This plate lies under the four arms of a small camera quadcopter and is the lower jaw of their clamps. The flight controller hangs beneath it. Positions are from the frame's centreline (x) and datum (y, rearward).

- M3 screws come down through the arms at (±13, -27) and (±18.2, 7), and through a locating piece at (0, -17.5) and (0, -3.5). All six must find at least 2.5 mm of thread here.
- Arm roots are 9.2 mm wide. The front pair points 23° forward of sideways, the rear pair 42° back.
- The controller hangs on M2 screws on a 25.5 mm square centred at (0, -27).
- The nose structure begins at y = -43.5; stay behind it.
- Arm screws clamp with about 670 N each. Each motor lifts with 4.5 N, 56.5 mm out.
- Low mass matters. 500 a year.

The plate must be stiff and light and give six strong threads. I rout it from 2 mm T700 carbon sheet; at 500 a year a mould would not pay.

Two millimetres of laminate cannot hold an M3 thread, so the six screw positions are 4.2 mm seats for bought steel press nuts with 4.4 mm knurled shanks. The nuts go in from below, so tightening a screw pulls the flange against the plate.

The outline follows the loads. At the rear clamps its edge lies 4.6 to 5 mm from each screw, close to the arm's root, and leaves at least 1.8 mm of sheet round a 5.6 mm nut flange. Two ears carry the front controller screws and end at y = -42.5, 1 mm short of the nose structure. Front and rear are cut back in open bays where nothing is clamped, which saves mass. The four controller holes are 2.2 mm, for M2.

The part in build123d (millimetres):

```python
"""Mid plate."""

from math import cos, radians, sin, tan
from build123d import *

PLATE_T = 2.0
M2_CLEAR = 2.2
NUT_SEAT = 4.2
FRONT_ARM = (13.0, -27.0, -23.0)       # clamp screw x, y and the arm's angle
REAR_ARM = (18.2, 7.0, 42.0)
LOCK_SCREWS = [(0, -17.5), (0, -3.5)]  # their countersunk heads centre and align the locating piece
BOARD_PITCH = 25.5                     # M2 square of flight controllers and video units
CONTROLLER_Y = FRONT_ARM[1]
DECK_X = 17.7
EAR = 5.0
MID_FRONT, MID_X = -42.5, 17.0
ROOT_W = 9.2


def on_arm(arm, along, across, radius=0):
    """A corner given in an arm's own directions, in the frame's plan."""
    x, y, angle = arm
    c, s = cos(radians(angle)), sin(radians(angle))
    return (x + along * c - across * s, y + along * s + across * c, radius)


def at_x(arm, x, across, radius):
    """The corner where a line that runs beside an arm's axis reaches x."""
    x0, y0, _ = on_arm(arm, 0, across)
    return (x, y0 + (x - x0) * tan(radians(arm[2])), radius)


def both_sides(half):
    """The corners of a whole outline from those of its left half."""
    return half + [(-x, y, r) for x, y, r in reversed(half) if x]


def pair(*spots):
    return [(side * x, y) for x, y, *_ in spots for side in (1, -1)]


def board_holes(y):
    return pair((BOARD_PITCH / 2, y - BOARD_PITCH / 2), (BOARD_PITCH / 2, y + BOARD_PITCH / 2))


def rounded(corners):
    """A face from corners (x, y, radius)."""
    with BuildSketch(mode=Mode.PRIVATE) as sketch:
        with BuildLine():
            FilletPolyline([c[:2] for c in corners], radius=[c[2] for c in corners], close=True)
        make_face()
    face = sketch.face()
    return face if face.normal_at().Z > 0 else -face


MID_OUTLINE = both_sides([
    (0, -32, 6), (9.5, -37, 4),                                                                                   # front bay
    (10, MID_FRONT, 2.4), (15.5, MID_FRONT, 2.6), (15, -35, 6), (DECK_X, -30, 6), (MID_X, -20, 30),               # stud's ear, and front arm's clamp
    at_x(REAR_ARM, MID_X, -EAR, 3), on_arm(REAR_ARM, ROOT_W / 2, -EAR, 4.5),                                      # rear arm's clamp
    on_arm(REAR_ARM, ROOT_W / 2, ROOT_W / 2, 4.5), at_x(REAR_ARM, 0, ROOT_W / 2, 12)])                            # rear bay
ARM_SCREWS = pair(FRONT_ARM, REAR_ARM)
STUDS = board_holes(CONTROLLER_Y)
PRESS_NUTS = ARM_SCREWS + LOCK_SCREWS

with BuildPart() as plate:
    with BuildSketch():
        add(rounded(MID_OUTLINE))
    extrude(amount=PLATE_T)
    with Locations(*PRESS_NUTS):
        Hole(NUT_SEAT / 2)
    with Locations(*STUDS):
        Hole(M2_CLEAR / 2)

result = plate.part
```
